This shaft carries a servo motor's rotor and encoder. Positions run rearward from the mounting face.

- Output end: 19 h6 × 40 mm, tip at −58; 5 × 5 × 25 mm key; M5 end thread. Behind it, 28 mm diameter for an optional oil seal; this motor has none.
- Bearings: 30 mm bore at 3 to 19; 20 mm bore at 80 to 94, held behind by a 1.2 mm circlip in a 19 mm groove.
- Rotor: two packs with 32 mm bores, between 21.75 and 61.75, with 1 mm end plates. A 3 mm tab in each bore reaches in to 14.8 mm radius and sets its angle.
- Encoder hub: 10 mm bore, 11.5 mm deep, on a 0.5 mm shim seated at 97; M4 screw. The rear bearing passes over the fitted hub.
- Loads: 490 N radial at −38, 98 N axial, 13.8 N m.
- Run-out at the output end: 0.02 mm.
- 40,000 a year.

The steps fall away from a 36 mm collar in both directions, so everything goes on from its own end. The shaft is turned from C45 bar, 166 mm long.

At the root of the 19 mm end, 490 N × 20 mm gives 15 MPa of bending and the torque 10 MPa of shear. C45 needs no hardening for that. A 1 mm fillet eases the step.

Both bearing seats, the output end and the encoder stub are ground in one holding, to 0.01 mm position, because the run-out limit depends on how they line up. The bearing seats are 0.01 mm over nominal.

The rotor seat is 32.05 mm, knurled to grip the packs. A 3.05 mm keyway only sets their angle; it runs out at the rear, where the packs come on. The output keyway is 4.98 mm wide, so the key stays in, and is open at the tip. A small relief at the stub's root lets the shim lie flat.

CAD program (FreeCAD, mm):

```python
"""Shaft."""

import math
import FreeCAD as App
import Part
from FreeCAD import Vector

TAP_DRILL = {2.5: 2.05, 3: 2.5, 4: 3.3, 5: 4.2}
DRILL_POINT = 140
LEAD_IN = 0.5
FRONT_BEARING, FRONT_BEARING_AT = (30, 62, 16, 40.2, 9.5), 3  # 6206
REAR_BEARING, REAR_BEARING_AT = (20, 47, 14, 28.6), 80  # 6204
SEAT_TIGHT = 0.01  # k5
CIRCLIP_GROOVE = 19
CIRCLIP_SLOT = 1.3
SHEET = 0.5
ROW_SHEETS = 40
CORE_FRONT = 21.75
ROW_L = SHEET * ROW_SHEETS
CORE_REAR = CORE_FRONT + 2 * ROW_L
CORE_BORE = 32
CORE_TIGHT = 0.05
TAB_W = 3
TAB_PLAY = 0.05
CORE_KEYWAY_DEPTH = 1.5
BALANCE_T = 1
SHAFT_TIP, END_D, END_L, NECK_D, END_FILLET = -58, 19, 40, 28, 1
KEY_W, KEY_L, KEYWAY_DEPTH, KEY_TIGHT = 5, 25, 3, 0.02  # keyway P9
END_THREAD, END_TAP, END_DRILL = 5, 12, 15
COLLAR_D, WAIST_D, STUB_D, STUB_FROM, STUB_END, STUB_TIGHT = 36, 25, 10, 97, 108, 0.025
STUB_THREAD, STUB_TAP, STUB_DRILL, STUB_RELIEF = 4, 9.5, 12, 9.6
CORE_SEAT_FROM, CORE_SEAT_TO = CORE_FRONT - BALANCE_T, CORE_REAR + BALANCE_T + 2
SHAFT_ROOT = 0.4


def slope(angle):
    return math.tan(math.radians(angle))


def section(*corners):
    """Half a section to revolve about Z: corners (radius, z) or (radius, z, rounding)."""
    points = [Vector(c[0], 0, c[1]) for c in corners]
    ends, arcs = [], []
    for i, (x, z, *radius) in enumerate(corners):
        p = points[i]
        if radius:
            r = radius[0]
            u = (points[i - 1] - p).normalize()
            v = (points[(i + 1) % len(points)] - p).normalize()
            half = u.getAngle(v) / 2
            start, end = p + u * (r / math.tan(half)), p + v * (r / math.tan(half))
            middle = p + (u + v).normalize() * (r / math.sin(half) - r)
            ends.append((start, end))
            arcs.append([Part.Arc(start, middle, end).toShape()])
        else:
            ends.append((p, p))
            arcs.append([])
    edges = []
    for i, arc in enumerate(arcs):
        edges.append(Part.LineSegment(ends[i - 1][1], ends[i][0]).toShape())
        edges += arc
    return Part.Face(Part.Wire(edges))


def revolved(face):
    """The solid of a half section turned about Z."""
    return Part.makeSolid(face.revolve(Vector(0, 0, 0), Vector(0, 0, 1), 360))


def slot(x, z, separation, width, depth):
    """A round-ended slot along Z, centred at z, from x outwards."""
    r, low, high = width / 2, z - separation / 2, z + separation / 2
    a, b, c, d = Vector(x, -r, low), Vector(x, r, low), Vector(x, r, high), Vector(x, -r, high)
    wire = Part.Wire([
        Part.Arc(a, Vector(x, 0, low - r), b).toShape(),
        Part.LineSegment(b, c).toShape(),
        Part.Arc(c, Vector(x, 0, high + r), d).toShape(),
        Part.LineSegment(d, a).toShape(),
    ])
    return Part.Face(wire).extrude(Vector(depth, 0, 0))


def tapped_hole(thread, tapped, drilled):
    """A blind tapped hole to subtract, that goes down from z = 0."""
    core = TAP_DRILL[thread] / 2
    return revolved(section((0, 0), (thread / 2, 0), (thread / 2, -tapped), (core, -tapped), (core, -drilled), (0, -drilled - core / slope(DRILL_POINT / 2))))


FLIP = App.Rotation(Vector(1, 0, 0), 180)
SHAFT_GROOVES = [(CIRCLIP_GROOVE, REAR_BEARING_AT + REAR_BEARING[2]), (STUB_RELIEF, STUB_FROM)]


def shaft_corners():
    """The shaft's outside from its tip to its rear end: (radius, z), or (radius, z, rounding)."""
    end, neck, front, collar = END_D / 2, NECK_D / 2, (FRONT_BEARING[0] + SEAT_TIGHT) / 2, COLLAR_D / 2
    core, waist, rear, stub = (CORE_BORE + CORE_TIGHT) / 2, WAIST_D / 2, (REAR_BEARING[0] + SEAT_TIGHT) / 2, (STUB_D + STUB_TIGHT) / 2
    step, shoulder, c = SHAFT_TIP + END_L, FRONT_BEARING_AT + FRONT_BEARING[2], LEAD_IN
    return [(end - c, SHAFT_TIP), (end, SHAFT_TIP + c), (end, step, END_FILLET), (neck - c, step), (neck, step + c), (neck, FRONT_BEARING_AT - 2), (front, FRONT_BEARING_AT - 1),
            (front, shoulder, SHAFT_ROOT), (collar, shoulder), (collar, CORE_SEAT_FROM), (core, CORE_SEAT_FROM), (core, CORE_SEAT_TO - 1.5), (core - c, CORE_SEAT_TO),
            (waist, CORE_SEAT_TO, END_FILLET), (waist, REAR_BEARING_AT), (rear, REAR_BEARING_AT, SHAFT_ROOT), (rear, STUB_FROM - c), (rear - c, STUB_FROM),
            (stub, STUB_FROM), (stub, STUB_END - c), (stub - c, STUB_END)]


shaft = revolved(section((0, SHAFT_TIP), *shaft_corners(), (0, STUB_END)))
for d, z in SHAFT_GROOVES:  # for the circlip, and a relief under the shim
    shaft = shaft.cut(revolved(section((d / 2, z), (WAIST_D / 2, z), (WAIST_D / 2, z + CIRCLIP_SLOT), (d / 2, z + CIRCLIP_SLOT))))
# clocks the rotor packs
shaft = shaft.cut(slot(CORE_BORE / 2 - CORE_KEYWAY_DEPTH, CORE_REAR, 4 * ROW_L, TAB_W + TAB_PLAY, KEY_W))
shaft = shaft.cut(slot(END_D / 2 - KEYWAY_DEPTH, SHAFT_TIP, 2 * KEY_L, KEY_W - KEY_TIGHT, KEY_W))

end_hole = tapped_hole(END_THREAD, END_TAP, END_DRILL)
end_hole.Placement = App.Placement(Vector(0, 0, SHAFT_TIP), FLIP)
shaft = shaft.cut(end_hole)
stub_hole = tapped_hole(STUB_THREAD, STUB_TAP, STUB_DRILL)
shaft = shaft.cut(stub_hole.translated(Vector(0, 0, STUB_END)))

result = shaft.removeSplitter()
Part.show(result)
```
